When the vacuum is released, only friction holds a rotary evaporator's flask on its ground joint. This part keeps it from dropping into the hot bath. Origin: where the pivot axis crosses the flask's axis; "forward" is toward the flask.

- Pivot: two 1.7 mm holes, opposite each other, in a ring whose wall lies between 21 and 24 mm radius. The thread inside the wall must stay free.
- Ring: 48 mm across, narrowing to 46, and reaching 32 mm forward. From 19.5 mm forward it is cut away above a height of 17.3 mm.
- Flask: lip 39 mm across with 1 mm rounded edges, its back face 25 mm forward. The neck behind it is 34.8 mm across.
- Yearly need: 800.
- Load: a 2.5 N flask with 15 N of contents on a slope of up to 43°: 17.5 × sin 43° = 11.9 N.
- It swings 90° clear by hand, stays shut by itself, and meets steam and solvent.

A single bent wire gives hinge, arms and catch without any joint. Its crossbar drops behind the flask's lip.

The wire is 1.6 mm thick. The bar's centre stands 18.2 mm up and 25.8 mm forward, so the wire just touches both the neck and the back of the lip. It catches 2.1 mm of the lip's height.

To get there it must snap over the lip. The bar's inner side swings at 30.8 mm from the pivot and the lip's rounded edge reaches 31.3 mm. The wire springs by that 0.5 mm and then stays shut, which is why it is hard 301 spring steel. The grade also resists steam and solvents.

The legs start 28 mm out, so they pass the ring with over 1 mm to spare. The hinge ends turn inward and stop at 21.6 mm, 0.6 mm short of the thread.

All bends have a 2.4 mm inside radius, 1.5 times the wire, so that it does not crack.

CAD program (CadQuery, mm):

```python
"""Flask clip."""

import cadquery as cq

CLIP_REACH = 25.8
CLIP_RISE = 18.2
CLIP_WIRE = 1.6
CLIP_BEND = 3.2
CLIP_PATH = [(s * x, y, z) for s in (-1, 1) for x, y, z in [(21.6, 0, 0), (28, 0, 0), (21, CLIP_RISE, CLIP_REACH)][::-s]]

path = cq.Wire.makePolygon([cq.Vector(*p) for p in CLIP_PATH]).fillet(CLIP_BEND)

result = (
    cq.Workplane(cq.Plane(origin=CLIP_PATH[0], xDir=(0, 1, 0), normal=(-1, 0, 0)))
    .circle(CLIP_WIRE / 2)
    .sweep(path)
)
```
